Heater rods leave a round furnace through a tall slot in each of its four sides. A carrier over each slot holds the porcelain terminals; one design should serve all sides.
- Shell: 187 mm radius, near 100 °C, earthed. Slot: 16 × 620 mm.
- Six terminals a side, 101.6 mm apart. The lowest lies 292.1 mm below the furnace's middle on the right, 266.7 at the rear, 241.3 on the left and 215.9 in front.
- Each terminal takes one M4 × 16 screw, of which it uses 12 mm.
- Two live rods, 36 V, pass 9.9 mm above and below each screw, in ceramic tubes of 8 mm diameter.
- Two ribs, 15 mm thick and 640 mm apart inside, are screwed to the shell across the carrier's ends. Each has a notch 34.2 mm wide, with 2 mm corner radii, that leaves 4 mm over the shell.
- 48 a year.

The ribs can hold the strip, so it needs no screws of its own. Its ends are tongues, 30 mm wide and 14 mm long, which lie in the ribs' notches and clear the corner radii. The 44 mm wide middle part is 640 mm long and its shoulders meet the ribs, which fixes the height.

I cut it from 4 mm stainless 304 by laser and tap it. That thickness fills the notch, and it takes the 4 mm of screw that the terminal leaves, nearly six turns of thread.

Right and left terminals lie on one row of heights 50.8 mm apart. Rear and front terminals lie on the same row upside down. So I pierce twelve places, from 292.1 mm below the middle to 266.7 mm above it, and turn the strip end for end for the other two sides. Six places stay empty on each.

Every place has an M4 thread between two 8.5 mm holes, which pass the ceramic tubes and keep the live rods off the steel.

CAD program (OpenSCAD, mm):

```openscad
// Terminal strip. Pierced for every second zone; turned end for end it serves the others.

$fn = 96;

M4 = 4;
ZONES = 24;
ZONE = 25.4;
HEATED = ZONES * ZONE;
ZONE_ZS = [for (k = [0 : ZONES - 1]) (k + 0.5) * ZONE - HEATED / 2];
COIL_TURNS = 9;
COIL_PITCH = 2.2;
LEAD_Z = COIL_TURNS * COIL_PITCH / 2;
GUARD_H = 670;
RIB_T = 15;
STRIP_W = 44;
STRIP_T = 4;
STRIP_TONGUE = 30;
STRIP_L = 668;
BEAD_HOLE = 8.5;

module strip() {
    linear_extrude(height = STRIP_T)
        difference() {
            union() {
                square([STRIP_W, GUARD_H - 2 * RIB_T], center = true);
                square([STRIP_TONGUE, STRIP_L], center = true);
            }
            for (k = [0 : 2 : ZONES - 1])
                translate([0, ZONE_ZS[k]]) {
                    circle(d = M4);
                    for (z = [-LEAD_Z, LEAD_Z])
                        translate([0, z])
                            circle(d = BEAD_HOLE);
                }
        }
}

strip();
```
